Needed: the small gear on the motor that adjusts a mower's cutting height, 30,000 a year. The motor turns at up to 240 rpm and the lift screw should turn at 144. The screw carries an acetal spur gear with 40 teeth, module 1, 20 degrees, 6 mm wide, on an axis 32 mm from the motor's. The motor shaft hangs down, 4 mm across with a flat 1.5 mm from its axis, and ends level with the gear's lower face. Measured up from that face, a fixed post under the shaft, 3.6 mm across, ends at −0.6 mm, and screw heads begin at 6.6 mm. If the deck jams, the pinion must pass 0.13 N m. The space is dry and closed, and gets no lubricant after assembly.

The speeds ask for a ratio of 40 to 24, and 24 teeth of module 1 also fit the 32 mm between the axes: (40 + 24) / 2.

At 0.13 N m the teeth carry 0.13 / 0.012 = 11 N. On a 6 mm face that is about 5 MPa at the root, so a moulded acetal gear is ample. Acetal on acetal wears and squeaks when dry, so the teeth get a smear of grease at assembly. A metal gear would add cost for nothing.

The teeth are thinned by 0.075 mm for running play. The face is 6 mm wide, as on the mating gear, and stays below the screw heads.

Between rim and hub the body is recessed to a 2.5 mm web. Even walls shrink evenly, which keeps the teeth round.

The bore is 3.95 mm with its flat at 1.48, a light press on the shaft. The flat carries the torque, and the post below stops the pinion from working off: at 3.6 mm it can't enter the bore, which is 3.46 mm from its flat to the far side.

CAD program (FreeCAD, mm):

```python
"""Lift pinion."""

import FreeCAD as App
import Part
from FreeCAD import Vector
from math import atan2, cos, pi, radians, sin, sqrt

WALL = 2.5
PINION_TEETH = 24
MODULE = 1
GEAR_FACE = 6


def d_section(d, flat_at, z=0):
    """The sketch of a shaft or bore with a flat on its +x side."""
    half = sqrt(d * d / 4 - flat_at * flat_at)
    top, bottom = Vector(flat_at, half, z), Vector(flat_at, -half, z)
    arc = Part.Arc(top, Vector(-d / 2, 0, z), bottom).toShape()
    return Part.Face(Part.Wire([arc, Part.makeLine(bottom, top)]))


def gear_outline(teeth, backlash=0.15):
    """The sketch of an involute spur gear of 20 degrees, with a tooth on +x."""
    pitch = MODULE * teeth / 2
    base, root, tip = pitch * cos(radians(20)), pitch - 1.25 * MODULE, pitch + MODULE

    def involute(r):
        roll = sqrt(max(r * r / base / base - 1, 0))
        return roll - atan2(roll, 1)

    def point(r, k, side):
        angle = 2 * pi * k / teeth + side * ((pi * MODULE - backlash) / 4 / pitch + involute(pitch) - involute(r))
        return Vector(r * cos(angle), r * sin(angle), 0)

    edges = []
    for k in range(teeth):
        rising, falling = ([point(r, k, side) for r in (root, pitch, tip)] for side in (-1, 1))
        edges += [
            Part.Arc(*rising).toShape(),
            Part.makeLine(rising[2], falling[2]),
            Part.Arc(*falling[::-1]).toShape(),
            Part.makeLine(falling[0], point(root, (k + 1) % teeth, -1)),
        ]
    return Part.Face(Part.Wire(edges))


pinion = gear_outline(PINION_TEETH).extrude(Vector(0, 0, GEAR_FACE))

depth = GEAR_FACE + 1 - WALL
groove = Part.makeCone(8.2, 8.3, depth, Vector(0, 0, WALL))
groove = groove.cut(Part.makeCone(4.6, 4.5, depth, Vector(0, 0, WALL)))
pinion = pinion.cut(groove)

bore = d_section(3.95, 1.48, -1).extrude(Vector(0, 0, GEAR_FACE + 2))
pinion = pinion.cut(bore)

result = pinion
Part.show(result)
```
